When a fuse blows, a thin wire melts and this spring must throw up a flag. Until then, perhaps for 20 warm years, the wire holds it down.

Positions are from the fuse's axis toward the front; heights are from the end plate's outer face.
- Two pegs, 2.5 mm across and 0.8 mm high, at 26.5 mm, 18 mm apart. They can be riveted over.
- Wire: 0.2 mm, rising through the plate at 25.5 mm, and welded to the spring. Its pull should stay near 3 N.
- Flag: 0.5 g, at 31.8 mm, in a slot 6 mm wide that runs from 30.3 to 35.3 mm. It has an eye 3 mm wide and 0.5 mm high, whose top edge is 1.58 mm below the face. The flag is 1.2 mm thick, and the eye's lower edge slopes down to the back at 30 degrees. Lift it 6.5 mm, with at least 0.05 N left at the end.

While held, stay within 4 mm of height and at least 17 mm in front of the axis. 60,000 a year.

A long stroke from a low space suggests a folded leaf. It is 0.12 mm extra-hard 301 stainless strip, blanked with legs 8 mm wide, formed and stress-relieved, and it stands 2.2 mm high when held.

The wire pulls the upper leg down onto the spring's own base, so the held position has a solid seat. Both legs then bow to a 15 mm radius, which strains the surface 0.12 / 2 / 15 = 0.4%. The fold, closed by 12 degrees, is strained most, about 0.55%. That is 0.0055 x 190,000 = 1,050 MPa: full-hard strip, with a proof stress of about 965 MPa, would take a set, while extra-hard strip has about 1,275 MPa. When the wire melts, the legs straighten and the 0.7 mm fold opens.

The front end narrows to a 2.6 mm tongue, which steps down through the slot into the flag's 3 mm eye. It reaches well past the flag, so it stays hooked as it tilts. The base widens to 23 mm to take both pegs in 2.7 mm holes, and a 0.6 mm eyelet passes the wire.

I estimate 2.9 N on the wire and 0.24 N left at the end of the lift. Both are to be tested, the lift also on springs that have long been held shut in heat, since 20 warm years will relax the fold.

The model, in build123d:

```python
"""Indicator spring. Folded leaf as the wire holds it, shut on its own base, which lies on z = 0."""

from build123d import *

PEG_PITCH, PEG_Y = 18, -26.5
PEG_D = 2.5
LEAF_T, LEAF_W, LEAF_L = 0.12, 8, 5.1
FOLD_R, FOLD_ANGLE, KNEE_R, KNEE_RUN = 0.7, 175, 0.5, 1.55
BOW_R, BOW_ANGLE, BOW_RUN, BOW_Y = 15, 15, 0.2, -23.1  # both legs bow under the wire's pull and are straight when slack
BASE_W, BASE_L, BASE_R, PEG_PLAY, EYELET_D = 23, 5, 1, 0.2, 0.6
TONGUE_W, TONGUE_L, TONGUE_DROP, TONGUE_Y = 2.6, 3.5, 0.7, -29.5
WIRE_Y = -25.5
PEGS = [(i * PEG_PITCH / 2, PEG_Y) for i in (-1, 1)]
LEAF_BENDS = [  # radius, angle, run
    (BOW_R, BOW_ANGLE, BOW_RUN), (FOLD_R, FOLD_ANGLE, BOW_RUN), (BOW_R, BOW_ANGLE, KNEE_RUN),
    (KNEE_R, 180 - FOLD_ANGLE - 2 * BOW_ANGLE, LEAF_L), (KNEE_R, 90, TONGUE_DROP), (KNEE_R, -90, TONGUE_L)]


def leaf_path(bends=LEAF_BENDS):
    """The leaf's middle line, from the pegs on."""
    with BuildLine(Plane.YZ) as path:
        run = Line((PEG_Y, LEAF_T / 2), (BOW_Y, LEAF_T / 2))
        for radius, angle, length in bends:
            bend = JernArc(run @ 1, run % 1, radius + LEAF_T / 2, angle)
            run = Line(bend @ 1, bend @ 1 + (bend % 1) * length)
    return path.wire()


path = leaf_path()
with BuildPart() as spring:
    with BuildSketch(Plane.XZ.offset(-PEG_Y)):
        Rectangle(LEAF_W, LEAF_T, align=(Align.CENTER, Align.MIN))
    sweep(path=path)
    with Locations([(i * (LEAF_W + TONGUE_W) / 2, TONGUE_Y, 0) for i in (-1, 1)]):  # narrowed to the tongue
        Box(LEAF_W, LEAF_W, LEAF_W, align=(Align.CENTER, Align.MAX, Align.CENTER), mode=Mode.SUBTRACT)
    with BuildSketch(), Locations((0, PEG_Y)):
        RectangleRounded(BASE_W, BASE_L, BASE_R)
    extrude(amount=LEAF_T)
    with Locations(PEGS):
        Hole((PEG_D + PEG_PLAY) / 2)
    with Locations((0, WIRE_Y)):
        Hole(EYELET_D / 2)

result = spring.part
```
